Twelve of these make a brushless motor's winding, 240,000 a year, each on its own tooth. With its lining the tooth is 4.9 mm wide, and it is 85.6 mm long over end plates with half-round saddles. Beside the tooth, the wire may lie between 16.75 and 24.8 mm from the motor's axis. The next tooth stands at 30 degrees, and a 1.6 mm needle must still pass between two finished coils. Speed and voltage call for 36 turns, with at most 0.55 ohm when cold. The coil carries 3 A, and 9 A for 3 s. Both ends go to pins at radius 25.5, 10 degrees either side of the tooth, at the rear, and are wrapped 6.5 mm above the core.

A turn is about 0.193 m long, so 36 turns take 6.95 m. In 0.55 mm copper that is 0.0172 × 6.95 / 0.238 = 0.5 ohm, inside the limit. The current density is high, 12.6 A/mm² at 3 A, so the coil depends on good cooling through the core.

The enamelled wire is laid by a needle at a pitch of 0.6 mm, in four layers of 13, 11, 8 and 4 turns, each in the grooves of the one below. The slot narrows toward the bore, so every layer stops further out than the last. That keeps a lane of about 2 mm between neighbouring coils for the needle.

The layers run inward and outward in turn. With an even number of them, the wire starts and finishes at the outside, next to its two pins. The upper layers leave the outermost place free for the wire's start. At the rear the end turns ride up over one another where the wire steps to its next place.

The model, in build123d:

```python
"""Coil."""

import math
from build123d import *

SHEETS = 168
SHEET_T = 0.5
STACK_L = SHEETS * SHEET_T
TOOTH_W = 4.4
TIP_BACK = 16.5
LINER_T = 0.25
INSULATOR_T = 0.8
PIN_D = 1
PIN_R, PIN_ANGLE = 25.5, 10  # one to each side of a tooth
WIRE_D, ENAMEL, WIRE_PITCH, LAYER_TURNS = 0.55, 0.01, 0.6, (13, 11, 8, 4)  # the copper and its coat; 36 turns
CROSSOVERS = (0, 0.4, 0.5, 0.7, 1.1, 1.7, 1.3)  # the rear end turns ride up so far: each layer, and between them the step to the next
WRAP_H, WRAP_BEND = 6.5, 0.6  # where a wire end lies round its pin
SADDLE_R = TOOTH_W / 2 + LINER_T
COIL_OUTER = TIP_BACK + LINER_T + (LAYER_TURNS[0] - 0.5) * WIRE_PITCH  # the outermost turn, from the axis


def polar(radius, angle):
    return radius * math.cos(math.radians(angle)), radius * math.sin(math.radians(angle))


def turned(point, angle):
    c, s = polar(1, angle)
    return point[0] * c - point[1] * s, point[0] * s + point[1] * c


COIL_PINS = [polar(PIN_R, side * PIN_ANGLE) for side in (-1, 1)]  # start and finish of the coil whose tooth lies along x


def coil_runs():
    """The wire's straight runs through the two slots, in the order that they are wound, as (x, y, z at the start, z at the end).
    The layers run in and out in turn, each in the grooves of the one below; the upper ones leave the outermost place to the wire's start."""
    places = []
    for layer, count in enumerate(LAYER_TURNS):
        y = SADDLE_R + WIRE_PITCH * (0.5 + layer * math.cos(math.radians(30)))
        row = [COIL_OUTER - WIRE_PITCH * (k + min(layer, 1) + layer % 2 / 2) for k in range(count)]
        places += [(x, side * y, layer) for x in (row[::-1] if layer % 2 else row) for side in (-1, 1)]
    turns = [STACK_L + INSULATOR_T + CROSSOVERS[a[2] + b[2]] if a[1] > 0 else -INSULATOR_T for a, b in zip(places, places[1:])]
    ends = [STACK_L + WRAP_H - WRAP_BEND]
    levels = ends + turns + ends
    return [(x, y, levels[k], levels[k + 1]) for k, (x, y, _) in enumerate(places)]


def wrap(end, pin):
    """A wire end's way from the top of its run: a bend toward the pin, a straight, and round the pin; as the points after each, and the radius."""
    radius, (x, y) = (PIN_D + WIRE_D) / 2 + ENAMEL, end
    reach = math.sqrt(math.dist(end, pin) ** 2 - radius ** 2)
    heading = math.degrees(math.atan2(pin[1] - y, pin[0] - x) - math.atan2(radius, reach))
    way = [(WRAP_BEND, 0), (reach, 0), (reach, 2 * radius)]
    return [Vector(x, y, STACK_L + WRAP_H) + Vector(turned(point, heading)) for point in way], radius


runs = coil_runs()
with BuildPart() as coil:
    with BuildLine() as wire:
        for (x, y, start, end), after in zip(runs, [*runs[1:], None]):
            run = Line((x, y, start), (x, y, end))
            if after:
                TangentArc((x, y, end), after[:3], tangent=run % 1)
        for run, pin in zip((runs[0], runs[-1]), COIL_PINS):
            (bent, touch, tip), _ = wrap(run[:2], pin)
            TangentArc((*run[:2], runs[0][2]), bent, tangent=(0, 0, 1))
            lead_out = Line(bent, touch)
            TangentArc(touch, tip, tangent=lead_out % 1)
    path = wire.wire()
    with BuildSketch(Plane(path @ 0, z_dir=path % 0)):
        Circle(WIRE_D / 2 + ENAMEL)
    sweep(path=path)

result = coil.part
```
